This is the housing of a small cutter on a robot's hand, which snips tomato stalks. Lengths run ahead from the tool flange, widths from the tool's axis, and depths down from the face that bolts up to the hand.

- Hand: a block 22 mm wide that ends at 26 mm, with two M4 threads at 19 mm, ±5.5 mm. Screw heads behind it reach 12 mm.
- Gearmotor: stands on the same face at 46 mm, 28 mm across. It has a boss of 16 x 2 mm, a 6 mm shaft and four M3 threads on a 22 mm circle. Peak torque is 2.7 N m.
- Two jaws, 4 mm thick, turn on 4 mm pins at 72 mm, ±9 mm. Their tails reach back to 37 mm, and ±16 mm out. Each pin takes up to 900 N, as the jaws meet.
- On the jaws lie parts 10 mm thick. The stack needs 0.3 mm of end play.
- A sprung finger needs a stop at 82 mm, from 18 to 25 mm out on one side.
- A cover closes the underside.
- Sap, water, washing. 60 a year.

Pins, motor and jaws must keep their places to each other, so one block carries them all. It is milled from 6061 in two set-ups and anodised against sap and washing.

The roof is 6 mm thick. It holds the pressed pins, which load it with 900 / (4 x 6) = 38 MPa on average. As the pins stand out on one side, the edge of each hole sees about six times that, which 6061-T6 still takes. The jaws run right against the roof, which keeps this lever short. From above, a seat of 16.1 x 2.2 mm centres the motor's boss. The motor's screws come from inside with sunk heads, as the jaws pass over them.

The pocket is 14.3 mm deep: 4 + 10 + 0.3 of play. It is 36 mm wide, which leaves the tails 2 mm on each side, and open at the front. Its corners have a radius of 4.5 mm, for a stout cutter.

The side walls are 7 mm thick, enough for the cover's four M3 threads. They end at 82 mm, where one of them stops the finger. The rear starts at 13 mm, just clear of the hand's screw heads.

CAD program (FreeCAD, mm):

```python
"""Cutter body, drawn upside down: X runs across from the tool's axis, Y ahead from the tool flange, and Z down from the face that bolts up to the hand."""

import math
import FreeCAD as App
import Part
from FreeCAD import Vector

BODY_ROOF = 6
BODY_HALF = 25
POCKET_HALF = 18
BODY_REAR = 13
POCKET_REAR = 30
BODY_FRONT = 82
CAM_Z = 46
PIVOT_X = 9
PIVOT_Z = 72
PIVOT_D = 4
JAW = 4
JAW_PLAY = 0.1
FINGER = 10
BODY_POCKET = JAW + FINGER + 3 * JAW_PLAY
GEARMOTOR_PCD = 22
GEARMOTOR_BOSS = 16
GEARMOTOR_BOSS_HEIGHT = 2
GEARMOTOR_SHAFT = 6
PITCH = {2: 0.4, 3: 0.5, 4: 0.7, 5: 0.8, 6: 1, 8: 1.25}
CLEAR = {2: 2.4, 3: 3.4, 4: 4.5, 5: 5.5, 6: 6.6, 8: 9}
HEADS = {"ISO4762": {2: (3.8, 2), 3: (5.5, 3), 4: (7, 4), 5: (8.5, 5), 6: (10, 6), 8: (13, 8)}, "ISO7380": {3: (5.7, 1.65), 4: (7.6, 2.2), 5: (9.5, 2.75), 6: (10.5, 3.3)}, "ISO10642": {3: (6.72, 1.86)}}
SINK = 0.15  # a countersunk head lies this far under its face
SINK_D = HEADS["ISO10642"][3][0] + 2 * SINK
DOWN = Vector(0, 0, -1)


def circle(r, count, start=0):
    angles = [math.radians(start + 360 * k / count) for k in range(count)]
    return [(r * math.cos(a), r * math.sin(a)) for a in angles]


def both(size):
    return (-size, size)


def drill(patterns):
    tools = []
    for places, kind, d, depth in patterns:
        for place in places:
            top = place + Vector(0, 0, 0.2)
            tools.append(Part.makeCylinder(d / 2, depth + 0.2, top, DOWN))
            if kind == "sunk":
                tools.append(Part.makeCone(SINK_D / 2 + 0.2, 1, SINK_D / 2 - 0.8, top, DOWN))
            if kind == "blind":
                tools.append(Part.makeCylinder((d - PITCH[d]) / 2, depth + 2 * PITCH[d], top, DOWN))
    return tools


BODY_SCREWS = [(x, 19) for x in both(5.5)]
COVER_SCREWS = [(x, y) for x in both(21.5) for y in (36, 76)]
BODY_HEIGHT = BODY_ROOF + BODY_POCKET
GEARMOTOR_HOLES = circle(GEARMOTOR_PCD / 2, 4, 45)
GEARMOTOR_SCREWS = [(x, CAM_Z + y) for x, y in GEARMOTOR_HOLES]
BOSS_SEAT_D, BOSS_SEAT = GEARMOTOR_BOSS + 0.1, GEARMOTOR_BOSS_HEIGHT + 0.2
CUTTER_BODY_HOLES = [
    ([Vector(x, y, BODY_HEIGHT) for x, y in BODY_SCREWS], "drilled", CLEAR[4], BODY_HEIGHT),
    ([Vector(x, y, BODY_HEIGHT) for x, y in COVER_SCREWS], "blind", 3, 8),
    ([Vector(x, y, BODY_ROOF) for x, y in GEARMOTOR_SCREWS], "sunk", CLEAR[3], BODY_ROOF),
    ([Vector(0, CAM_Z, BODY_ROOF)], "drilled", GEARMOTOR_SHAFT + 1, BODY_ROOF),
    ([Vector(x, PIVOT_Z, BODY_ROOF) for x in both(PIVOT_X)], "reamed", PIVOT_D, BODY_ROOF),
]


def rounded_box(half, length, height, radius, rear, z):
    """A box centred on X = 0, with its upright edges rounded."""
    box = Part.makeBox(2 * half, length, height, Vector(-half, rear, z))
    upright = [e for e in box.Edges if e.BoundBox.ZLength > height / 2]
    return box.makeFillet(radius, upright)


outline = rounded_box(BODY_HALF, BODY_FRONT - BODY_REAR, BODY_HEIGHT, 3, BODY_REAR, 0)
pocket = rounded_box(POCKET_HALF, BODY_FRONT - POCKET_REAR + 10, BODY_POCKET, 4.5, POCKET_REAR, BODY_ROOF)
body = outline.cut(pocket)
body = body.cut(Part.makeCylinder(BOSS_SEAT_D / 2, BOSS_SEAT, Vector(0, CAM_Z, 0)))
for tool in drill(CUTTER_BODY_HOLES):
    body = body.cut(tool)

result = body.removeSplitter()
Part.show(result)
```
